This hollow piece is the shoulder end of a robot's upper arm. Datum: joint axis and arm middle plane, x toward the elbow, z toward the drive side.

- A reducer seats at z = 31: flange Ø115, body Ø90 reaching 27.5 below, twelve M4 screws on Ø102.
- A stop's key, 8 wide, reaches radius 63 at −46.5°, from z = 40 up.
- A hollow journal, Ø35 pilot and six M3 screws on Ø41.5, seats at z = −50.5.
- The next arm piece meets it at x = 62: recess Ø86 × 3.5, M6 holes at y ±37, z ±42, dowel Ø5 at y 41, z −27.
- It slides between fork faces at z = −53 and +52, with the reducer's shaft end at z = 53 once seated. Behind the axis, radius 64 is free.

A 25 mm cable bundle runs from journal to next piece. The stop puts 460 N m into this piece. 1,500 a year.

The piece is a closed drum with a reducer sunk in one side and cables inside, so I cast it in A356-T6 around a core and mill only the seats. The mould parts on the middle plane.

The drum's radius is 61.9 mm at the parting plane. That clears the 64 mm limit and leaves 3 to 3.5 mm round the flange pocket. The flange bears on a 10 mm wall, deep enough for the M4 threads. The far wall is 7.5 mm.

The far face stands at 50.5. Shifted 1.75 mm off its seat, the arm then has 0.75 mm to spare at each side as it slides into the fork.

The key's pocket lies where the drum widens into the arm, as it would break through the plain drum. The end face has a Ø86 spigot, 3 mm high, to centre the next piece, and a 54 × 50 mm window for the cables.

CAD program (build123d, mm):

```python
"""Upper arm root."""

from functools import cache, partial
from math import acos, atan2, cos, degrees, hypot, pi, radians, sin, tan
from typing import NamedTuple
from build123d import *

REAR = (1, 0, 0)
UP = (0, 1, 0)
NEAR = (0, 0, 1)
FAR = (0, 0, -1)
DRAFT = tan(radians(1.2))
STOCK = 1.5  # on cast faces that are machined
LEAD = 0.5  # lead-in chamfer
SPIGOT_PLAY = 0.08  # off the large spigots between castings
PITCH = {3: 0.5, 4: 0.7, 5: 0.8, 6: 1, 8: 1.25, 10: 1.5}
TAP_DRILL = {3: 2.5, 4: 3.3, 5: 4.2, 6: 5, 8: 6.8, 10: 8.5}


class Screws(NamedTuple):
    """A pattern of screws on a joint face; grip is the thickness under the heads."""
    points: list
    d: int
    length: int
    grip: float
    standard: str = "ISO4762"
    lock: str = "thread lock"


class Reducer(NamedTuple):
    """A hollow-shaft strain wave unit. Its flange seats on z = 0; depth and the input end lie below, the output face at height."""
    size: int
    flange_d: float
    body_d: float
    depth: float
    height: float
    length: float
    bore: float
    shaft_d: float
    output_d: float
    input_d: float
    input_circle: float
    flange_screws: Screws
    output_screws: Screws


class Stop(NamedTuple):
    """A hard stop: the angles of the dog's middle and of its lug on the link, and the diameters of the pin."""
    middle: float
    lug: float
    point: float
    shank: float


def at(x, y, z, normal=NEAR, turn=0):
    """A work plane; its x lies along X, or along Y where it looks along X."""
    along = Vector(UP) if abs(normal[0]) == 1 else Vector(REAR)
    return Plane((x, y, z), along.rotate(Axis((0, 0, 0), normal), turn), normal)


def polar(r, angle, about=(0, 0)):
    return about[0] + r * cos(radians(angle)), about[1] + r * sin(radians(angle))


def circle_of(d, count, start=0):
    return [polar(d / 2, start + 360 * k / count) for k in range(count)]


def pairs(*points):
    return [(x, way * y) for x, y in points for way in (1, -1)]


def four(x, y):
    return pairs((x, y), (-x, y))


def both_edges(*upper):
    """An anticlockwise outline from its upper half, given from rear to front."""
    return [*upper, *((x, -y, r) for x, y, r in upper[::-1] if y)]


def oblong(x0, x1, y0, y1, r):
    return [(x0, y0, r), (x1, y0, r), (x1, y1, r), (x0, y1, r)]


SIZE_25 = Reducer(25, 115, 90, 27.5, 21, 55.5, 29, 35, 76, 42, 35.5, Screws(circle_of(102, 12), 4, 16, 9), Screws(circle_of(57, 12), 4, 16, 10.6))
SIZE_20 = Reducer(20, 95, 74, 25.5, 19, 51.5, 21, 26, 62, 34, 27.5, Screws(circle_of(84, 12, 15), 3, 14, 8), Screws(circle_of(46, 8), 4, 16, 10.6))
SIZE_17 = Reducer(17, 84, 64, 28.5, 20, 56.5, 19, 24, 54, 32, 25.5, Screws(circle_of(74, 12), 3, 14, 7), Screws(circle_of(40, 12), 3, 12, 8.1))
REDUCERS = {"J1": SIZE_25, "J2": SIZE_25, "J3": SIZE_20, "J4": SIZE_17}
FLANGE_ROOM = 0.6
CHEEK_BEARING = (50, 65, 7)
STOPS = {"J2": Stop(0, -46.5, 12, 18), "J3": Stop(180, 180, 9.5, 14)}
DOG_LUG = (5.5, 8)
LUG_ROOM = 0.15
LINK_HALF = 50.5
OUTPUT_FACE = 52
TRUNNION_PILOT_D = 35
TRUNNION_SCREWS = Screws(circle_of(41.5, 6, 30), 3, 16, 10)
ROOT_R = 61.5
ROOT_END = 62
SEAM_HALF = 52
ROOT_SIDE = both_edges((100, 0, SEAM_HALF - 1), (40, 82.5, -30), (0, 0, ROOT_R))
ARM_SPIGOT_D, SPIGOT = 86, 3
ROOT_SCREWS = Screws(four(37, 42), 6, 20, 10)
ROOT_DOWEL = (41, -27)


def round_circles(circles, grow=0):
    """The outline drawn taut round circles (x, y, r), anticlockwise; a negative r is a hollow, 0 a sharp corner."""
    ways = [atan2(y2 - y1, x2 - x1) - acos((r1 - r2) / hypot(x2 - x1, y2 - y1))
            for (x1, y1, r1), (x2, y2, r2) in zip(circles, circles[1:] + circles[:1])]
    arcs = []
    for (x, y, r), before, after in zip(circles, ways[-1:] + ways, ways):
        sweep = (after - before) % (2 * pi) - (2 * pi if r < 0 else 0)
        arcs.append([polar(r + grow, degrees(before + sweep * k / 2), (x, y)) for k in range(3)])
    edges = []
    for (_, _, r), arc, following in zip(circles, arcs, arcs[1:] + arcs[:1]):
        edges += [Edge.make_three_point_arc(*arc)] if r else []
        edges.append(Edge.make_line(arc[2], following[0]))
    return Wire(edges)


def round_corners(corners, grow=0):
    """A polygon (x, y, corner radius), anticlockwise, its sides moved out by grow."""
    points, circles = [Vector(x, y) for x, y, _ in corners], []
    for k, (_, _, r) in enumerate(corners):
        a, b = (points[k] - points[k - 1]).normalized(), (points[(k + 1) % len(points)] - points[k]).normalized()
        r = r if a.cross(b).Z > 0 else -r
        centre = points[k] + Vector(a.Y + b.Y, -a.X - b.X) * ((grow - r) / (1 + a.dot(b)))
        circles.append((centre.X, centre.Y, r))
    return round_circles(circles)


def taut(circles):
    return partial(round_circles, circles)


def cornered(corners):
    return partial(round_corners, corners)


def prism(outline, *levels, on=Plane.XY):
    """An outline lofted straight through levels (z, grow); a bare z stands for (z, 0)."""
    levels = [level if isinstance(level, tuple) else (level, 0) for level in levels]
    return on.location * Solid.make_loft([Pos(0, 0, z) * outline(grow) for z, grow in levels], ruled=True)


def slab(outline, half, grow=0):
    """An outline at its full size on the parting plane, drafted both ways."""
    return prism(outline, (-half, grow - half * DRAFT), (0, grow), (half, grow - half * DRAFT))


def bar(corners, start, end, on=Plane.XY):
    """A polygon extruded without draft."""
    return on.location * Solid.extrude(Face(Pos(0, 0, start) * round_corners(corners)), (0, 0, end - start))


def spun(profile, on=Plane.XY):
    """A profile (r, z) revolved about the plane's normal."""
    return on.location * Solid.revolve(Face(Wire.make_polygon([(r, 0, z) for r, z in profile])), 360, Axis.Z)


def boss(face, d, depth, taper=2):
    """A round boss with its top on the face, widening over its depth."""
    return spun([(0, 0), (d / 2, 0), (d / 2 + depth * tan(radians(taper)), -depth), (0, -depth)], face)


def each(face, points):
    return [Plane(face.location * Pos(x, y)) for x, y in points]


def softened(body, r):
    """The body with the edges of its two outermost faces along Z rounded."""
    faces = body.faces().sort_by(Axis.Z)
    return body.fillet(r, faces[0].edges() + faces[-1].edges())


def cut(face, points, profile):
    add([spun(profile, place) for place in each(face, points)], mode=Mode.SUBTRACT)


def point_of(d):
    return d / 2 * tan(radians(20))


def reamer_drill(d):
    return round(d - (0.2 if d <= 13 else 0.5), 1)


def ream(face, points, d, depth):
    pilot = reamer_drill(d)
    cut(face, points, [(0, 2), (d / 2 + 0.3, 2), (d / 2 + 0.3, 0), (d / 2, -0.3), (d / 2, -depth), (pilot / 2, -depth),
                       (pilot / 2, -depth - 1), (0, -depth - 1 - point_of(pilot))])


def tap(face, points, d, depth):
    core, drilled = TAP_DRILL[d], depth + 2 * PITCH[d]
    cut(face, points, [(0, 2), (d / 2, 2), (d / 2, -depth), (core / 2, -depth), (core / 2, -drilled), (0, -drilled - point_of(core))])


def bore(face, d, depth):
    """An H7 seat with its lead-in."""
    cut(face, [(0, 0)], [(0, 0.2), (d / 2 + LEAD + 0.2, 0.2), (d / 2, -LEAD), (d / 2, -depth), (0, -depth)])


def spigot_lead(spigot):
    return min(LEAD, spigot / 4)


def skim(face, d, height, spigot_d=0, spigot=SPIGOT):
    """A round face, cleared to height above it; a chamfered spigot may be left standing on it."""
    r, lead = (spigot_d - SPIGOT_PLAY) / 2, spigot_lead(spigot)
    middle = [(0, spigot), (r - lead, spigot), (r, spigot - lead), (r, 0)] if spigot_d else [(0, 0)]
    cut(face, [(0, 0)], [*middle, (d / 2, 0), (d / 2, height), (0, height)])


def pocket(face, corners, height):
    add(bar(corners, 0, height, face), mode=Mode.SUBTRACT)


def tap_for(face, screws, through=0):
    """The tapped holes of a screw pattern: blind, or through a wall that thick."""
    tap(face, screws.points, screws.d, (through or screws.length - screws.grip) + 2 * PITCH[screws.d])


def machine_hub(joint, wall):
    """A link's end between two cheeks: the reducer is sunk into the near side, the trunnion screwed to the far side."""
    reducer = REDUCERS[joint]
    seat, far, flange = at(0, 0, OUTPUT_FACE - reducer.height), at(0, 0, -LINK_HALF, FAR), reducer.flange_screws.grip
    skim(seat, reducer.flange_d + FLANGE_ROOM, reducer.height + 1)
    bore(seat, reducer.body_d, wall + 0.5)
    tap_for(seat, reducer.flange_screws, through=wall)
    pocket(at(0, 0, seat.origin.Z + flange, NEAR, STOPS[joint].lug), dog_lug(reducer, LUG_ROOM), reducer.height - flange)
    skim(far, CHEEK_BEARING[0] + 10, 3)
    bore(far, TRUNNION_PILOT_D, 9)
    tap_for(far, TRUNNION_SCREWS, through=8)


def hub_room(reducer, wall, floor):
    """The cored steps for a sunk reducer, and the hole for the trunnion."""
    seat, body, flange, pilot = OUTPUT_FACE - reducer.height + STOCK, reducer.body_d / 2 - STOCK, reducer.flange_d / 2 - 1, TRUNNION_PILOT_D / 2 - STOCK
    return spun([(0, -56), (pilot - 0.5, -56), (pilot, floor), (pilot, seat - wall - 6), (body, seat - wall - 6), (body, seat),
                 (flange - 0.5, seat), (flange, 56), (0, 56)])


def dog_lug(reducer, room=0):
    r, (proud, wide) = reducer.flange_d / 2, DOG_LUG
    return oblong(r - 4, r + proud + 2 * room, -wide / 2 - room, wide / 2 + room, 1.8)


@cache
def root_skin():
    with BuildPart() as root:
        add(softened(slab(taut(ROOT_SIDE), LINK_HALF, 0.4), 1.5))
        add(slab(cornered(oblong(-70, ROOT_END + 5.5, -70, 70, 0)), 60), mode=Mode.INTERSECT)
        add(boss(at(0, 0, -LINK_HALF - STOCK, FAR), CHEEK_BEARING[0] + 6, 3))
    return root.part


@cache
def root_room():
    with BuildPart() as room:
        add(softened(prism(taut(both_edges((47, 38.5, 9), (40, 82.5, -34.8), (0, 0, ROOT_R - 4.8))), -43, 21), 3))
        add(hub_room(SIZE_25, 10, -42))
        add(bar(oblong(-27, 27, -31, 19, 18), 45, ROOT_END + 10, at(0, 0, 0, REAR)))
        add([boss(place, 23, 19, 0) for place in each(at(ROOT_END, 0, 0, REAR), ROOT_SCREWS.points[1::2])], mode=Mode.SUBTRACT)
    return room.part


end = at(ROOT_END, 0, 0, REAR)
with BuildPart() as root:
    add(root_skin())
    add(root_room(), mode=Mode.SUBTRACT)
    machine_hub("J2", 10)
    skim(end, 150, 7, ARM_SPIGOT_D)
    tap_for(end, ROOT_SCREWS)
    ream(end, [ROOT_DOWEL], 5, 6)

result = root.part
```
